This part turns welding fixtures of up to 500 kg: 740 N m held, 2,500 N m peak. It carries 350 A, insulated from the gearbox output behind it. A 3 mm insulating disc comes first. Nine M12 screws in 16 mm sleeves sit on a 105 mm circle, in three groups at 33° pitch, with three 22 mm pin bushes between the groups and a 60 mm centring ring that enters by 8 mm. The gearbox's fixed nose, 176 mm across, begins 4 mm behind the output's face, a fixed shroud 17 mm. Brushes run at 150 mm radius on a copper ring, 344 x 216 x 5 mm. In front, fixtures use twelve M12 on 270 mm and two 10 mm dowels on 204 mm; an insulating cap's 160 x 4 mm flange must be held. An 8 mm gauge pin passes at 118 mm radius. We build 240 a year.

It has to be stiff, conductive and true, so it is turned to 360 mm across from a plasma-cut C45 disc of 370 mm, which leaves 5 mm all round for taking off the bevelled, hardened edge. Its holes are then drilled in a jig that centres in the 60 mm pilot bore.

The middle is a 12 mm web, clamped against the insulating disc. Behind it, a 182 mm recess lets the plate reach back round the gearbox's nose with 3 mm of air, which shortens the overhang. In front, a pocket 160 mm wide and 4 mm deep takes the cap's flange.

Outside the recess the plate is 28 mm thick, enough for through threads on the 270 mm circle. Six M12 at 45 kN there hold 6 x 45 x 0.12 x 0.135 = 4.4 kN m by friction, well above the peak.

The copper ring is screwed to the back. A lip round it, 7 mm high, ends 1 mm from the fixed shroud and keeps spatter off the track.

The model, in OpenSCAD:

```openscad
// Faceplate. Its working face is z = 0; the reducer's nose lies in the recess behind it.

$fn = 96;
eps = 0.01;

LEAD_IN = 1;
DOWEL_D = 10;
PITCH = 0.8;  // M5

function polar(radius, angle) = radius * [cos(angle), sin(angle)];

function bolt_circle(diameter, count, start = 0) =
    [for (k = [0:count - 1]) polar(diameter / 2, start + 360 * k / count)];

FACEPLATE_D = 360;
FACEPLATE_T = 35;
POCKET_D = 160;  // for the hub cap's flange
POCKET_DEEP = 4;
FACEPLATE_WEB = 12;
FACEPLATE_RECESS = 182;
FACEPLATE_BORE = 50;
FACEPLATE_FLOOR = 28;
LIP_D = 348;  // the spatter lip stands round the collector ring
FACEPLATE_BOLTS = bolt_circle(270, 12);
BRACKET_DOWELS = [[0, -102], [0, 102]];
ZERO_HOLE = [118, 0];  // a gauge pin through faceplate and reducer seat finds the axis's zero
ZERO_D = 8;
RING_SCREWS = bolt_circle(236, 6, 15);
RING_THREAD_L = 10;
PILOT_D = 60;
PILOT_OUT = 8;
COLLAR_D = 16;
BUSH_D = 22;
OUTPUT_CIRCLE = 105;
OUTPUT_BOLTS = [for (lot = [0:2], k = [-1:1]) polar(OUTPUT_CIRCLE / 2, 90 + 120 * lot + 33 * k)];
OUTPUT_PINS = bolt_circle(OUTPUT_CIRCLE, 3, 30);

function corner(step) = [step[0] / 2, step[1]];

function toward(point, target, distance) =
    point + (target - point) / norm(target - point) * distance;

// Half the section of a turned piece, from corners [diameter, z] or [diameter, z, chamfer].
function half_section(steps) = [
    for (k = [0:len(steps) - 1])
        let (n = len(steps),
             point = corner(steps[k]),
             before = corner(steps[(k + n - 1) % n]),
             after = corner(steps[(k + 1) % n]))
        for (p = len(steps[k]) > 2
                 ? [toward(point, before, steps[k][2]), toward(point, after, steps[k][2])]
                 : [point])
            p
];

function pilot_depth(depth) = depth + 3 * PITCH;

// The room of a blind tapped hole from z = 0 down: thread, pilot and the drill's point.
module blind_thread(size, depth) {
    core = size - PITCH;
    floor_z = pilot_depth(depth);
    rotate_extrude()
        polygon(half_section([
            [0, eps], [size, eps], [size, -depth], [core, -depth],
            [core, -floor_z], [0, -floor_z - 0.3 * core]
        ]));
}

// Through holes along z.
module holes(points, diameter) {
    for (p = points)
        translate([p[0], p[1], -1])
            cylinder(d = diameter, h = FACEPLATE_T + 2);
}

web = POCKET_DEEP + FACEPLATE_WEB;
shoulder = web - PILOT_OUT - 0.3;

difference() {
    rotate_extrude($fn = 360)
        polygon(half_section([
            [FACEPLATE_BORE, POCKET_DEEP, 0.5],
            [POCKET_D, POCKET_DEEP],
            [POCKET_D, 0, 0.5],
            [FACEPLATE_D, 0, 1.5],
            [FACEPLATE_D, FACEPLATE_T, 1],
            [LIP_D, FACEPLATE_T, 0.5],
            [LIP_D, FACEPLATE_FLOOR],
            [FACEPLATE_RECESS, FACEPLATE_FLOOR, 1],
            [FACEPLATE_RECESS, web],
            [PILOT_D, web, LEAD_IN],
            [PILOT_D, shoulder],
            [FACEPLATE_BORE, shoulder]
        ]));
    holes(OUTPUT_BOLTS, COLLAR_D);
    holes(OUTPUT_PINS, BUSH_D);
    holes(FACEPLATE_BOLTS, 12);
    holes(BRACKET_DOWELS, DOWEL_D);
    holes([ZERO_HOLE], ZERO_D);
    for (p = RING_SCREWS)
        translate([p[0], p[1], FACEPLATE_FLOOR])
            blind_thread(5, RING_THREAD_L);
}
```
